The left end wall of a plastic granulator's chamber, 300 a year, joins rotor, hopper, cradle and frame. With (back, up) in mm from the rotor axis and depth outward from the inner face, it takes: a bearing housing (100 mm spigot, M10 on a 130 mm square, seat 30 deep) with 10 kN blows; a 206 x 8 mm disc, turning 1 deep; front and rear cross blocks, from a front leaning back 24° above (-160, 0) to a rear at 166; a frame plate 32 deep that carries it at -127, with M10 screws at (-138, -139) and (142, -139); a 16 mm hinge pin at (170, 177.5); the cradle's M10 pivot at (130, -82); M16 lifters at -76 and -50, under a hopper flange at 153; and the bin's M6 detent at 85. Fines passing the disc must reach the bin, and dust before the shaft seal the floor.

So many seats in one thick wall, with hollows on both sides, call for a sand casting in iron, and 300 a year pays for the pattern. Only the working faces and holes are machined.

The wall is 37 mm deep at its 12 mm rim and 27 mm between the rim and the bearing pad. About 4 mm of the housing's spigot bears after chamfers, so a blow gives 10,000/(100 × 4) = 25 MPa.

The disc turns in a 207 mm pocket, 10.5 mm deep, with 0.5 mm round its rim. What still gets past slides down a 60 mm wide chute, whose ramp stands 30° off vertical. A 10 mm hole drains the dust from the bore.

Below -127 mm the outer face steps in to 31 mm. This leaves a ledge that stands on the frame's edge, and 1 mm for a shim. The top stays 0.6 mm under the hopper's flange, so the hopper does not bear here. A 20 mm thick ear holds the hinge pin.

The part in FreeCAD (millimetres):

```python
"""Left side wall, drawn as the right one and mirrored.

Places are given with x to the right from the chamber's middle, y back from its front and z up from the floor.
The finished wall has x back and y up from the rotor axis, and its depth runs from the inner face at z = 0 toward -z.
"""

import math
import FreeCAD as App
import Part
from FreeCAD import Vector

DOWN = (0, 0, -1)
UP = (0, 0, 1)
RIGHT = (1, 0, 0)
LEFT = (-1, 0, 0)
FORE = (0, -1, 0)


def sin(angle):
    return math.sin(math.radians(angle))


def cos(angle):
    return math.cos(math.radians(angle))


def tan(angle):
    return math.tan(math.radians(angle))


def polar(radius, angle):
    return radius * cos(angle), radius * sin(angle)


def heading(a, b):
    return math.degrees(math.atan2(b[1] - a[1], b[0] - a[0]))


def facing(point, way):
    """A place whose z points the given way."""
    return App.Placement(Vector(*point), App.Rotation(Vector(0, 0, 1), Vector(*way)))


def side(x, y, z):
    """A place for a piece that is drawn as seen from the right, along the rotor."""
    return App.Placement(Vector(x, y, z), App.Rotation(Vector(1, 1, 1), 120))


def seen(place, along, out):
    """Where a point of a slanted face lies in the side view."""
    point = place.multVec(Vector(0, along, out))
    return point.y, point.z


def about(points, origin):
    return [(u - origin[0], v - origin[1]) for u, v in points]


def bend(centre, r, start, end):
    """Three points of an arc."""
    return [centre + Vector(*polar(r, angle), 0) for angle in (start, (start + end) / 2, end)]


def closed(bends):
    """The closed line through corners of one point and arcs of three."""
    edges = []
    for k, points in enumerate(bends):
        edges.append(Part.LineSegment(bends[k - 1][-1], points[0]).toShape())
        if len(points) == 3:
            edges.append(Part.Arc(*points).toShape())
    return Part.Wire(edges)


def beside(points, by, r, z):
    """The closed line that runs to the left of the given one, with round corners."""
    bends = []
    for k, point in enumerate(points):
        before = heading(points[k - 1], point)
        after = heading(point, points[(k + 1) % len(points)])
        turn = (after - before + 180) % 360 - 180
        du, dv = polar((by + r) / cos(turn / 2), before + turn / 2 + 90)
        bends.append(bend(Vector(point[0] + du, point[1] + dv, z), r, before - 90, before - 90 + turn))
    return closed(bends)


def drill(part, piece_at, places, d, depth, start=0):
    """Holes in the piece that lies at piece_at, from start to depth below each place."""
    hole = Part.makeCylinder(d / 2, depth - start, Vector(0, 0, -depth))
    return part.cut([hole.transformed((piece_at.inverse() * place).toMatrix()) for place in places])


def drill_point(d, depth):
    """The cone that a twist drill leaves at that depth."""
    height = d / 2 / tan(59)
    return Part.makeCone(0, d / 2, height, Vector(0, 0, -depth - height))


CLEAR = {4: 4.5, 5: 5.5, 6: 6.6, 8: 9, 10: 11}
COUNTERBORE = {6: 11, 8: 14.5, 10: 17.5}
CHAMBER_W = 270
AXIS_Y, AXIS_Z = AXIS = (160, 557)
INNER_X = CHAMBER_W / 2
FRAME_X = 167
FRAME_T = 8
FRAME_OUT = FRAME_X + FRAME_T
LEAD_IN = 1
CAST_R = 3
SHOULDER_Z = 430  # the chamber stands on this edge
RAIL_W = 8
SHIM_T = 1
SEAT_LEAD_IN = 2
CHAMBER_SCREWS_Y, CHAMBER_SCREWS_Z = (22, 302), 418
CHAMBER_SCREWS = [facing((FRAME_OUT, y, CHAMBER_SCREWS_Z), RIGHT) for y in CHAMBER_SCREWS_Y]  # under their washers
WALL_T, WALL_L, WALL_FOOT, CHAMBER_TOP = 37, 326, 405, 710
HEEL_RELIEF = 0.6  # the hopper lies on the front block and its hinge, clear of the walls and the rear block
WALL_TOP, SEAT_X = CHAMBER_TOP - HEEL_RELIEF, FRAME_X - SHIM_T
WALL_RIM, WALL_RECESS, PAD_D, PAD_X = 12, 10, 230, 165
PANEL_SILL, PANEL_R, PANEL_DRAFT = SHOULDER_Z + 4, 10, 5
LEAN = 24  # of the front, above the axis
SPIGOT_D = 100  # H7
DUST_D, DUST_IN = 10, 18.5  # dust and spent grease drop from before the seal to the floor, through a window in the bin's flange
DRIP_D = 14
DRIP_DEEP = 6
DISC_D = 206
DISC_GAP = 0.5
DISC_POCKET = 10.5
CHUTE_W, CHUTE_TOP, CHUTE_RAMP = 60, 477, 30  # fines that pass a disc's rim slide from the bottom of its pocket into the bin
CHUTE_LIP = 419  # the ramp passes the cradle's cheek at 4, which keeps a fingertip from the disc when the bin is out (ISO 13857)
HINGE_D = 16
EAR_R = 15
EAR_T = 20
HINGE, EAR_X = (330, 734.5), INNER_X + WALL_T - EAR_T / 2
EAR_FLANK, EAR_ROOT = 25, 6.5  # the rear flank's lean, and the fillets at the wall
EAR_FEET = about([(HINGE[0] - EAR_R, WALL_TOP), (WALL_L, HINGE[1] + ((WALL_L - HINGE[0]) * cos(EAR_FLANK) - EAR_R) / sin(EAR_FLANK))], AXIS)
PIVOT = (290, 475)
PIVOT_PLAY = 0.2
WALL_SCREW_X, DOWEL_D, DOWEL_L = 151, 8, 24
DOWEL_SLIP = DOWEL_D + 0.1
DOWEL_IN = DOWEL_L / 2 + 2
TAPPED = {4: 11, 6: 14, 8: 18, 10: 24, 16: 38}  # depths of blind holes in iron
FRAME_TAP = 24
DETENT_TAP = 18
FLANGE_PITCH = 130  # square of the bearing housing's screws
LIFTER = (16, 32, 7.5)
LIFTERS_Y = (84, 110)
DETENT = (6, 14, 3.5)
DETENT_SLOT = (8, 1.8)
FRONT = App.Placement(Vector(0, 0, AXIS_Z), App.Rotation(Vector(1, 0, 0), 90 - LEAN))  # the leaning face: y up along it, z out of it
WALL_OUTLINE = about([(0, WALL_FOOT), (WALL_L, WALL_FOOT), (WALL_L, WALL_TOP), ((WALL_TOP - AXIS_Z) * tan(LEAN), WALL_TOP), (0, AXIS_Z)], AXIS)
WALL_AT = side(INNER_X, *AXIS)
WALL_SCREWS = [facing((WALL_SCREW_X, *p), RIGHT) for p in (seen(FRONT, 60, -20), seen(FRONT, 108, -16), (300, 525), (314, 600), (314, 672))]
DOWELS = [facing((INNER_X, *p), RIGHT) for p in (seen(FRONT, 36, -20), seen(FRONT, 132, -13), (278, 525), (314, 636))]
PIVOT_SCREW = facing((INNER_X, *PIVOT), LEFT)  # under its bush
PIN_SCREW = facing((EAR_X, HINGE[0], HINGE[1] + EAR_R), UP)
BLANKING_SCREW = facing((150, 0, 453), FORE)
DUST_HOLE = facing((INNER_X + DUST_IN, AXIS_Y, WALL_FOOT), DOWN)
LIFTERS_AT, HOIST_HOLES = [[facing((INNER_X + (WALL_T - WALL_RECESS) / 2, y, WALL_TOP), UP) for y in row] for row in (LIFTERS_Y, [170])]  # the last takes a lifting eye
DETENT_HOLE = facing((FRAME_X - RAIL_W - DETENT_SLOT[0], 245, WALL_FOOT), DOWN)  # beside the rail, where a driver reaches it


def wall_panel():
    """What is cast hollow between the wall's rim and its bearing pad."""
    floor = WALL_T - WALL_RECESS
    draft = WALL_RECESS * tan(PANEL_DRAFT)
    outline = [(u, max(v, PANEL_SILL - WALL_RIM - AXIS_Z)) for u, v in WALL_OUTLINE]
    mouth = beside(outline, WALL_RIM, PANEL_R, WALL_T)
    bottom = beside(outline, WALL_RIM + draft, PANEL_R - draft, floor)
    panel = Part.makeLoft([bottom, mouth], True, True)
    panel = panel.cut(Part.makeCone(PAD_D / 2, PAD_D / 2 - draft, WALL_RECESS, Vector(0, 0, floor)))
    return panel.makeFillet(CAST_R, [e for e in panel.Edges if e.CenterOfMass.z < floor + 0.1])


def fines_chute():
    """What is cast hollow in the inner face, from the disc's pocket down to a ramp over the bin."""
    sections = []
    for deep in (-CAST_R, DISC_POCKET):
        top = CHUTE_TOP - deep * tan(PANEL_DRAFT) - AXIS_Z
        foot = CHUTE_LIP + deep / tan(CHUTE_RAMP) - AXIS_Z
        u = CHUTE_W / 2 - deep * tan(PANEL_DRAFT)
        sections.append(closed([[Vector(-u, foot, deep)], [Vector(u, foot, deep)], [Vector(u, top, deep)], [Vector(-u, top, deep)]]))
    chute = Part.makeLoft(sections, True, True)
    return chute.makeFillet(CAST_R, [e for e in chute.Edges if e.CenterOfMass.z > 0])


def eared_outline(z):
    """The wall with the hopper's hinge ear."""
    hinge = Vector(*about([HINGE], AXIS)[0], z)
    front, rear = [Vector(*foot, z) for foot in EAR_FEET]
    foot_front, foot_rear, _, top_front, nose = [[Vector(*p, z)] for p in WALL_OUTLINE]
    return closed([
        foot_front,
        foot_rear,
        bend(rear + Vector(EAR_ROOT, -EAR_ROOT * tan(EAR_FLANK / 2), 0), EAR_ROOT, 180, 180 - EAR_FLANK),
        bend(hinge, EAR_R, -EAR_FLANK, 180),
        bend(front + Vector(-EAR_ROOT, EAR_ROOT, 0), EAR_ROOT, 0, -90),
        top_front,
        nose,
    ])


def make_right_side_wall():
    at = WALL_AT
    plate = Part.Face(closed([[Vector(*p, 0)] for p in WALL_OUTLINE])).extrude(Vector(0, 0, WALL_T - EAR_T))
    eared = Part.Face(eared_outline(WALL_T - EAR_T)).extrude(Vector(0, 0, EAR_T))
    wall = plate.fuse(eared).removeSplitter()
    wall = wall.cut(Part.makeCylinder((HINGE_D + PIVOT_PLAY) / 2, WALL_T, Vector(*about([HINGE], AXIS)[0], 0)))
    wall = wall.cut(wall_panel())
    # the pad is faced
    pad = PAD_X - INNER_X
    wall = wall.cut(Part.makeCylinder(PAD_D / 2 + 1, WALL_RECESS, Vector(0, 0, pad)))
    # seat for the frame
    seat = SEAT_X - INNER_X
    wall = wall.cut(Part.makeBox(2 * WALL_L, WALL_L, WALL_T, Vector(-WALL_L, SHOULDER_Z - AXIS_Z - WALL_L, seat)))
    wall = wall.removeSplitter()
    wall = wall.makeChamfer(SEAT_LEAD_IN, [e for e in wall.Edges if abs(e.CenterOfMass.y - (WALL_FOOT - AXIS_Z)) < 0.01 and abs(e.CenterOfMass.z - seat) < 0.01])
    wall = wall.cut(fines_chute())
    wall = wall.cut(Part.makeCylinder(DISC_D / 2 + DISC_GAP, DISC_POCKET))
    wall = wall.cut(Part.makeCylinder(SPIGOT_D / 2, WALL_T))
    wall = wall.cut(Part.makeCone(SPIGOT_D / 2, SPIGOT_D / 2 + LEAD_IN, LEAD_IN, Vector(0, 0, pad - LEAD_IN)))
    half = FLANGE_PITCH / 2
    wall = wall.cut([Part.makeCylinder(5, WALL_T, Vector(x, y, 0)) for x in (-half, half) for y in (-half, half)])  # M10
    wall = drill(wall, at, [DUST_HOLE], DUST_D, AXIS_Z - WALL_FOOT)
    wall = drill(wall, at, [DUST_HOLE], DRIP_D, DRIP_DEEP)
    wall = wall.cut(drill_point(DRIP_D, DRIP_DEEP).transformed((at.inverse() * DUST_HOLE).toMatrix()))
    wall = drill(wall, at, WALL_SCREWS, CLEAR[10], WALL_T)
    wall = drill(wall, at, WALL_SCREWS, COUNTERBORE[10], 0, -WALL_T)
    wall = drill(wall, at, DOWELS, DOWEL_SLIP, 0, -DOWEL_IN)
    wall = drill(wall, at, CHAMBER_SCREWS, 10, FRAME_T + SHIM_T + FRAME_TAP)
    wall = drill(wall, at, [PIVOT_SCREW], 10, WALL_T)
    wall = drill(wall, at, [BLANKING_SCREW, PIN_SCREW], 6, TAPPED[6], -1)
    wall = drill(wall, at, [DETENT_HOLE], DETENT[0], DETENT_TAP)
    for places, d in ((LIFTERS_AT, LIFTER[0]), (HOIST_HOLES, 10)):
        wall = drill(wall, at, places, d, TAPPED[d])
    return wall.removeSplitter()


result = make_right_side_wall().mirror(Vector(0, 0, 0), Vector(0, 0, 1))
Part.show(result)
```
